This adapter joins a 40 mm servo motor to a strain wave reducer at a robot's shoulder and keeps the reducer's grease from leaking out between them. The motor's own shaft seal keeps the grease out of the motor. The two faces must lie 5 mm apart. The reducer is 73 mm across, with a recess 38 mm wide and 1.5 mm deep, a 50 mm O-ring in its face, and eight M4 screws on a 65 mm circle, at 22.5° and every 45° on, which pass through adapter and reducer into a bracket. The motor has a 30 mm pilot, 2.5 mm long, and two screw holes for M4 on a 46 mm circle at 45 and 225°. Motor and reducer must run true to each other. The motor weighs 0.67 kg and is 91 mm long. Three go into each robot, 360 a year.

Running true means that both centring diameters must share an axis, so I turn them in one chucking from 6061: a 37.98 mm pilot for the reducer and a 30 mm bore for the motor. The pilot is 1.4 mm high, just short of the recess's floor, so the flat faces meet first. The holes follow on the mill, and the ring is anodised.

The ring is 75 mm across and 5 mm thick. Eight counterbores, 2 mm deep, seat the M4 heads and leave 3 mm of metal under them.

On the motor side a step of 33.8 mm diameter and 1.2 mm depth holds a 30 x 1.5 mm O-ring around the motor's pilot. It is squeezed by 0.3 of 1.5 mm, a fifth. The other face is left flat where the reducer's own ring bears.

Two M4 threads go right through for the motor. They come out 21 to 25 mm from the axis, inside the reducer's O-ring and outside the motor's, so grease that creeps between the flat faces would leak out along dry threads. I therefore have both screws set in medium-strength threadlocker, which fills the threads and seals them, and still lets a key undo them. It goes on clean threads, before the adapter meets the greased reducer, and afresh whenever a motor is changed. The motor's weight puts only 0.67 x 9.8 x 0.045 = 0.3 N m on them.

The part in FreeCAD (millimetres):

```python
"""Motor flange: the adapter, turned about the y axis, with the reducer's face at y = 20 and the motor's at y = 25."""

import FreeCAD as App
import Part
from FreeCAD import Vector
from math import cos, radians, sin

NORTH = Vector(0, 1, 0)
CLEAR = {2: 2.4, 2.5: 2.9, 3: 3.4, 4: 4.5, 5: 5.5, 6: 6.6, 8: 9.0, 12: 13.5}
COUNTERBORE = {2: (4.5, 2.5), 3: (6.0, 3.5), 4: (8.0, 4.5), 5: (9.5, 5.5), 6: (11.0, 7.0), 8: (14.0, 8.5)}  # across, deep
BRACKET_Y = (-4, 13)
GEAR_CIRCLE = 65
GEAR_FLANGE = 7
GEAR_RECESS = 38
ADAPTER_D, ADAPTER_T, FLANGE_PILOT, GEAR_SINK = 75, 5, 1.4, 2
SEAL_DEEP = 1.2
MOTOR_SEAL_SEAT = 33.8
ADAPTER_Y = BRACKET_Y[1] + GEAR_FLANGE
MOTOR_Y = ADAPTER_Y + ADAPTER_T
SERVO_PILOT = 30
SERVO_CIRCLE = 46


def circle_y(across, y, angles):
    """Points on a bolt circle round a shoulder's shaft."""
    return [Vector(across / 2 * cos(radians(a)), y, across / 2 * sin(radians(a))) for a in angles]


GEAR_SPOTS = circle_y(GEAR_CIRCLE, MOTOR_Y, [22.5 + 45 * k for k in range(8)])
SERVO_SPOTS = circle_y(SERVO_CIRCLE, MOTOR_Y, (45, 225))


def turned(corners):
    """Revolves corners (radius, distance along the y axis)."""
    points = [Vector(radius, y, 0) for radius, y in corners]
    face = Part.Face(Part.makePolygon(points + points[:1]))
    return face.revolve(Vector(0, 0, 0), NORTH, 360)


def bore(shape, places, d, depth):
    return shape.cut([Part.makeCylinder(d / 2, depth, place, -NORTH) for place in places])


def counterbored(shape, places, m, depth, sink):
    shape = bore(shape, places, CLEAR[m], depth)
    return bore(shape, places, COUNTERBORE[m][0], sink)


pilot, seal = GEAR_RECESS / 2 - 0.01, MOTOR_Y - SEAL_DEEP
flange = turned([(SERVO_PILOT / 2, ADAPTER_Y - FLANGE_PILOT), (pilot, ADAPTER_Y - FLANGE_PILOT), (pilot, ADAPTER_Y), (ADAPTER_D / 2, ADAPTER_Y), (ADAPTER_D / 2, MOTOR_Y),
                 (MOTOR_SEAL_SEAT / 2, MOTOR_Y), (MOTOR_SEAL_SEAT / 2, seal), (SERVO_PILOT / 2 + 0.3, seal), (SERVO_PILOT / 2, seal - 0.3)])
flange = counterbored(flange, GEAR_SPOTS, 4, ADAPTER_T, GEAR_SINK)
flange = bore(flange, SERVO_SPOTS, 4, ADAPTER_T)  # right through, so threadlocker on the motor's screws keeps the grease in

result = flange.removeSplitter()
Part.show(result)
```
